Mud must not follow the wheel axles into a robot's drive bay. Please design the holder for the shaft seal behind each outer wheel bearing.

Datum: the wall's inner face on the axle's axis, depth measured inward. The bearing is outside; its 90 mm h8 spigot comes through the wall and stands 5 mm past the datum. Four M12 bolts on a 110 mm circle, at the corners of a 77.8 mm square, also come through and reach 15 mm past it. They hold the bearing, which carries up to 8 kN, and have nothing else to screw into.

The seal is 40 x 52 x 7 and runs on a 40 mm sleeve that spans depths 0.5 to 20.5 mm. A chain runs past at a depth of 36 mm. Quantity: 800 a year.

The lip has to run true to the axle, and the bearing's spigot is the best reference for that. So the carrier has a 90 mm recess, 5.5 mm deep, which fits over the 5 mm spigot with 0.5 mm to spare. The 52 mm seal seat is bored in line with it in the same set-up, down to 13 mm. A 2 mm lip with a 44 mm bore backs the seal and clears the sleeve by 2 mm all round.

The carrier also serves as the nut for the bearing. At 15 mm thick, its four M12 threads use all of the bolts' reach, 1.25 diameters, and it stays 21 mm from the chain.

The outline is a 106 mm square with 14 mm corners, laser-cut from S235 plate before milling. Chamfers of 0.5 mm lead spigot and seal in. Zinc plating protects it.

CAD program (build123d, mm):

```python
"""Seal carrier. The outer bearing's spigot centres it, and with it the lip seal. The face against the wall lies on z = 0, and depth runs toward -z."""

from build123d import *

LEAD_IN = 1
UCFC_BOLTS = 77.8
UCFC_SPIGOT = 90
SEAL_D = 52
CARRIER_SIDE, CARRIER_T, CARRIER_RECESS, CARRIER_SEAT, CARRIER_BORE = 106, 15, 5.5, 13, 44
DOWN = (Align.CENTER, Align.CENTER, Align.MAX)

with BuildPart() as carrier:
    with BuildSketch():
        RectangleRounded(CARRIER_SIDE, CARRIER_SIDE, 14)
        Circle(CARRIER_BORE / 2, mode=Mode.SUBTRACT)
        with GridLocations(UCFC_BOLTS, UCFC_BOLTS, 2, 2):  # M12
            Circle(12 / 2, mode=Mode.SUBTRACT)
    extrude(amount=-CARRIER_T)
    for d, depth in ((UCFC_SPIGOT, CARRIER_RECESS), (SEAL_D, CARRIER_SEAT)):  # H8
        Cylinder(d / 2, depth, align=DOWN, mode=Mode.SUBTRACT)
        chamfer(carrier.edges().filter_by(GeomType.CIRCLE).filter_by(lambda e: abs(e.radius - d / 2) < 0.01).sort_by(Axis.Z)[-1], LEAD_IN / 2)

result = carrier.part
```
